A reception robot carries its battery low in the base, where staff swap it from behind. This part holds the battery up and stops it sliding forward. Datum: centre of the battery's underside, y to the rear, z up.

- Battery: 200 (x) x 208 (y) x 46 mm, 3.8 kg. It slides out toward +y, so nothing may stand in its way there.
- Support: four M4 standoffs, 25 mm high, on the base plate at x ±114, y ±70.
- Two hold-down straps share those four screws. Their feet are 20 mm wide and land level with the battery's underside.
- In front, 2 mm of compressed foam lies between the battery and its stop.
- Behind, a flat gate 170 mm wide bears at y = 106. It has two 4.5 mm holes at x ±75, z -13, and must be removable from behind.
- Braking at 2 m/s² pushes the battery forward with 8 N.
- Indoors; 150 a year.

The battery needs a floor, a front stop and something to screw the gate to. One strip of 1.9 mm steel gives all three with two bends. It is laser-cut, bent and zinc plated, and needs no tool of its own.

The front edge turns up 22 mm, about half the battery's height, which is ample for 8 N. The rear edge turns down instead, so the battery slides out over a clear floor. The gate screws into M4 threads in that hanging flange. 1.9 mm holds 2.7 turns, enough for a gate that only keeps the battery from creeping back. The flange ends 20 mm below the floor's top and clears the base plate by 6.9 mm.

The floor is 170 mm wide, like the gate. Only at the standoffs does it reach out, in two arms 24 mm wide and 244 mm long, which leave 2 mm beside each strap foot.

CAD program (FreeCAD, mm):

```python
"""Battery tray. Its front flange stands up as the battery's stop; the gate is screwed to the one that hangs at its back."""

import FreeCAD as App
import Part
from FreeCAD import Vector

LIGHT = 1.9
CLEAR = {3: 3.4, 4: 4.5, 5: 5.5, 6: 6.6, 8: 9}  # ISO 273 medium
SIDES = (1, -1)
BATTERY = (200, 208, 46)
STRAP_PITCH, STRAP_W = (228, 140), 20
PAD_FITTED = 2
GATE_Y, GATE_W, GATE_H, GATE_PITCH, GATE_DROP = BATTERY[1] / 2 + PAD_FITTED, 170, 22, 150, 13
FRONT = Vector(0, -1, 0)


def grid(across, along, middle=(0, 0)):
    return [(middle[0] + i * across / 2, middle[1] + j * along / 2) for i in SIDES[:2 if across else 1] for j in SIDES[:2 if along else 1]]


def rounded(corners):
    """A face with square corners, each given as its point and radius."""
    points = [p for p, _ in corners]
    bends = []
    for i, (p, r) in enumerate(corners):
        back = (points[i - 1] - p).normalize()
        ahead = (points[(i + 1) % len(points)] - p).normalize()
        centre = p + (back + ahead) * r
        middle = centre - (back + ahead).normalize() * r
        bends.append((p + back * r, middle, p + ahead * r, r))
    edges = []
    for i, (start, middle, end, r) in enumerate(bends):
        if r:
            edges.append(Part.Arc(start, middle, end).toShape())
        edges.append(Part.makeLine(end, bends[(i + 1) % len(bends)][0]))
    return Part.Face(Part.Wire(edges))


def folded(points, t):
    """The edge view of a bent strip, which lies left of the points; the inside radius is its thickness."""
    line = [Vector(0, y, z) for y, z in points]
    lefts = [Vector(1, 0, 0).cross(b - a).normalize() for a, b in zip(line, line[1:])]
    other = [p + (a + b) * (t / (1 + a.dot(b))) for p, a, b in zip(line, lefts[:1] + lefts, lefts + lefts[-1:])]
    radii = [2 * t if a.cross(b).x > 0 else t for a, b in zip(lefts, lefts[1:])]
    near = list(zip(line, [0, *radii, 0]))
    far = list(zip(other, [0, *(3 * t - r for r in radii), 0]))
    return rounded(near + far[::-1])


edge = [(-GATE_Y - LIGHT, GATE_H), (-GATE_Y - LIGHT, -LIGHT), (GATE_Y - LIGHT, -LIGHT), (GATE_Y - LIGHT, -GATE_DROP - 7)]
tray = folded(edge, LIGHT).translated(Vector(-GATE_W / 2, 0, 0)).extrude(Vector(GATE_W, 0, 0))

x, y = (STRAP_PITCH[0] + 16) / 2, (STRAP_W + 4) / 2
strap = rounded([(Vector(i * x, j * y, -LIGHT), 3) for i, j in ((-1, -1), (1, -1), (1, 1), (-1, 1))]).extrude(Vector(0, 0, LIGHT))
tray = tray.fuse([strap.translated(Vector(x, y, 0)) for x, y in grid(0, STRAP_PITCH[1])]).removeSplitter()

holes = [Part.makeCylinder(CLEAR[4] / 2, LIGHT + 2, Vector(x, y, -LIGHT - 1)) for x, y in grid(*STRAP_PITCH)]
holes += [Part.makeCylinder(4 / 2, LIGHT, Vector(x, GATE_Y, -GATE_DROP), FRONT) for x, _ in grid(GATE_PITCH, 0)]

result = tray.cut(holes).removeSplitter()
Part.show(result)
```
